- Twelve cable lines roll in two loops round a pillar inside a robot's cast base. This part keeps them off the rough floor.
- Datum: pillar axis; angles from the front.
- Floor: between the pillar, 200 mm across, and a wall of 314 mm inside diameter. Both meet the floor in a 6 mm radius.
- Lines: they lie between radii of about 104 and 134 mm.
- Two cable clamps stand on the part at ±145°. Each has two M5 screws into the floor, at 145.5 mm radius and 5.5 mm either side of its middle.
- A sheet-metal wall, 137 mm in inner radius and 1 mm thick, is located here by two tabs at ±60°, 12 mm long and 2.5 mm deep.
- At the back stands a post whose head is 80 mm wide. The part is lowered past it.
- 600 a year.

The lines need a smooth, slippery floor that does not wear their jackets. Acetal gives that without machining the casting. The part is flat, so it is laser-cut from 3 mm sheet, which is also deep enough for the 2.5 mm tabs.

The outside diameter is 302 mm, so the ring ends where the wall's radius begins. The inside is 210 mm, which carries the innermost lines. That edge laps 1 mm over the pillar's radius, which lifts it by less than 0.1 mm; on a rough cast floor this does no harm. An 86 mm gap at the back clears the post's head by 3 mm on each side as the ring is lowered.

Four 5.5 mm holes let the clamps' screws through, so the clamps hold the ring down and it needs no screws of its own. Two slots, 3 mm wide and 15 mm long, take the tabs with 1 mm of play to either side of the sheet.

The model, in CadQuery:

```python
"""Slide ring. Keeps the J1 loops off the raw floor of the base; their clamps hold it down. It is open at the back, to pass the stop pin's post."""

import math
import cadquery as cq

CLEARANCE = {3: 3.4, 4: 4.5, 5: 5.5, 6: 6.6, 8: 9, 10: 11, 12: 13.5, 16: 18}
STOP_HEAD = (50, 80, 20, 100)  # the post's head: length, width, corner and bottom
SLIDE_RING, SLIDE_THICK = (210, 302), 3  # the ring on which the J1 loops roll
LOOP_ANCHOR = 145
LOOP_GUIDE = 137
GUIDE_SHEET = 1
GUIDE_TABS = (60, 5)
LOOP_CLAMP, LOOP_CLAMP_SCREW = (152, 22, 24), 145.5  # outer radius, width and height; radius of its screws
LOOP_CLAMP_HOLES = [(LOOP_CLAMP_SCREW, side * LOOP_CLAMP[1] / 4) for side in (1, -1)]
LOOP_CLAMP_SCREWS = [
    (cq.Location((0, 0, 0), (0, 0, 1), side * LOOP_ANCHOR) * cq.Location((x, y, 0))).toTuple()[0]
    for side in (1, -1)
    for x, y in LOOP_CLAMP_HOLES
]

angle, width = GUIDE_TABS
opening = (
    cq.Workplane("XY")
    .center(-SLIDE_RING[1] / 2, 0)
    .rect(SLIDE_RING[1], STOP_HEAD[1] + 6)
    .extrude(SLIDE_THICK)
)
slide = (
    cq.Workplane("XY")
    .circle(SLIDE_RING[1] / 2)
    .circle(SLIDE_RING[0] / 2)
    .extrude(SLIDE_THICK)
    .cut(opening)
    .faces(">Z")
    .workplane(origin=(0, 0, 0))
    .pushPoints(LOOP_CLAMP_SCREWS)
    .hole(CLEARANCE[5])
    .faces(">Z")
    .workplane(origin=(0, 0, 0))
    .polarArray(LOOP_GUIDE + GUIDE_SHEET / 2, -angle, 2 * angle, 2)  # for the guide's tabs
    .slot2D(math.radians(width) * LOOP_GUIDE + SLIDE_THICK, SLIDE_THICK, 90)
    .cutThruAll()
)

result = slide
```
